- Side strip of a bench seat's cover. It closes the sides and holds the whole cover down on the board.
- Heights count from the seat's underside.
- Inside it is the cover's top panel, 352 × 282 mm outside with 29 mm corners. The piped seam between them is at 55 mm, and falls about 11 mm toward the end next to the backrest.
- The board's rim has its underside at 2 mm. The board's thick middle starts 21 mm in from the finished edge and must stay bare.
- A 1 mm backing sheet closes the underside afterwards.
- It must lie flat under the corners, without lumps.
- Any join should be where it shows least.
- 20,000 sets a year, wiped clean after use.

One strip of 1 mm PU leather goes all the way round. Its ends overlap 10 mm and are sewn together at the end next to the backrest, where the join is least seen. The top edge follows the seam, so the strip is lower at that end.

Below, it turns under the board in flaps that reach 20 mm in from the outside. That leaves room for a row of staples and stops 1 mm short of the board's thick middle.

Corners are the difficulty, because a flap turned under a round corner bunches up. Here each corner is taken in two 18 mm bends with a short straight between them. The straight has its own tab, about 8 mm wide, and the flaps are cut away at the bends. Nothing overlaps, so the corner lies flat without pleats.

The blank is flat and is cut on a cutting table.

The part in CadQuery (millimetres):

```python
"""Seat border."""

from math import cos, radians, tan
import cadquery as cq

PAD_H = 60
CORNER = 30
SEAM_Z = 55
SKIN = 1
WRAP = 20
SEAM_GAP = 0.4
SEAM_LAP = 10
PLEAT_BEND = 18  # a border rounds each corner in two bends, with a tab between them in place of pleats
WALL_Z = 3 * SKIN


class Pad:
    def __init__(self, length, near, fall, fall_r):
        self.length = length
        self.near = near
        self.fall = fall
        self.fall_r = fall_r


SEAT = Pad(354, 284, 75, 250)


def flap(start, end):
    """What a border turns under the board, along one straight of its way round."""
    way = (end - start).normalized()
    inward = cq.Vector(0, 0, 1).cross(way)
    bend = 2 * SKIN
    mid = cos(radians(45))
    return (
        cq.Workplane(cq.Plane(origin=start + way * SKIN, xDir=inward, normal=way))
        .moveTo(0, WALL_Z)
        .threePointArc((bend - bend * mid, WALL_Z - bend * mid), (bend, SKIN))
        .lineTo(WRAP, SKIN)
        .lineTo(WRAP, 2 * SKIN)
        .lineTo(bend, 2 * SKIN)
        .threePointArc((bend - SKIN * mid, WALL_Z - SKIN * mid), (SKIN, WALL_Z))
        .close()
        .extrude((end - start).Length - 2 * SKIN)
    )


def under_seam(pad):
    """What lies under the seam, which falls in an arc toward the hinge."""
    plane = cq.Workplane("XZ", origin=(pad.fall, 0, SEAM_Z - pad.fall_r))
    arc = plane.circle(pad.fall_r).extrude(pad.near, both=True)
    flat = plane.rect(pad.length, pad.fall_r, centered=False).extrude(pad.near, both=True)
    return arc.union(flat)


def border_line(pad, inset, lap=SEAM_LAP):
    """The straights (start, end) of the border strip's way round the pad. Its ends are lapped and sewn at the hinge"""
    x, y = pad.length - inset, pad.near / 2 - inset
    over = inset - SKIN - SEAM_GAP
    points = [cq.Vector(*p) for p in [(inset, lap / 2), (inset, -y), (x, -y), (x, y), (over, y), (over, -lap / 2)]]

    # each square corner becomes two bends of 45 degrees
    half_bend = tan(radians(22.5))
    clip = (CORNER - inset) * (1 - half_bend)
    bends = []
    for before, corner, after in zip(points, points[1:], points[2:]):
        bends += [corner + (end - corner).normalized() * clip for end in (before, after)]

    line = [points[0], *bends, points[-1]]
    trim = (PLEAT_BEND - inset) * half_bend
    straights = []
    for i, (start, end) in enumerate(zip(line, line[1:])):
        step = (end - start).normalized() * trim
        straights.append((start + step if i > 0 else start, end - step if i < len(line) - 2 else end))
    return straights


def follow(outline, straights):
    """Draw the straights on from the first one's start, with an arc at each bend."""
    (_, end), *others = straights
    outline = outline.lineTo(end.x, end.y)
    for start, end in others:
        outline = outline.tangentArcPoint((start.x, start.y), relative=False).lineTo(end.x, end.y)
    return outline


pad = SEAT

outer = border_line(pad, 0)
inner = [(end, start) for start, end in reversed(border_line(pad, SKIN))]

outline = cq.Workplane("XY", origin=(0, 0, WALL_Z)).moveTo(outer[0][0].x, outer[0][0].y)
outline = follow(outline, outer).lineTo(inner[0][0].x, inner[0][0].y)
border = follow(outline, inner).close().extrude(PAD_H).intersect(under_seam(pad))

for start, end in border_line(pad, 0, lap=0):
    border = border.union(flap(start, end))

result = border
```
